- Takes the slack out of a roller chain by pressing on its slack run. The same piece serves two chains, of 12.7 and 9.525 mm pitch.
- It sits on the inner face of a 5 mm steel plate and is set by moving it along a 9 mm wide slot, from outside the plate.
- From the plate's face, the wider chain runs between 10.5 and 25.5 mm, the narrower between 12 and 24 mm.
- Another chain, which it must not touch, begins 32.5 mm from the plate.
- Chain speed up to 0.56 m/s. The wider chain's tight run, which it never touches, pulls about 180 N, its slack run far less. The narrower chain runs both ways and pulls about 25 N.
- Damp, with chain oil.
- Two in each machine, 80 a year.

At half a metre a second and a light load, the chain can slide; a sprocket with its own bearing is not needed. I turn a plain shoe from PA6 rod, which the steel link plates run on quietly.

It is 40 mm across and 27 mm long. That carries the wider chain to 1.5 mm beyond its far side, and leaves 5.5 mm to the neighbouring chain. The free end has a 1 mm chamfer.

The bore is tapped M8 right through, so one bolt from outside the plate both clamps the shoe and sets it along the slot. Being round, it has no wrong way to be fitted. When the chain has worn a groove, the fitter slackens the bolt and turns a fresh side to it.

The model, in FreeCAD:

```python
"""Chain tensioner."""

import FreeCAD as App
import Part
from FreeCAD import Vector

TENSIONER_D = 40
TENSIONER_L = 27

shoe = Part.makeCylinder(TENSIONER_D / 2, TENSIONER_L)
top_edges = [e for e in shoe.Edges if abs(e.CenterOfMass.z - TENSIONER_L) < 1e-4]
shoe = shoe.makeChamfer(1, top_edges)
shoe = shoe.cut(Part.makeCylinder(8 / 2, TENSIONER_L, Vector(0, 0, 0)))

result = shoe
Part.show(result)
```
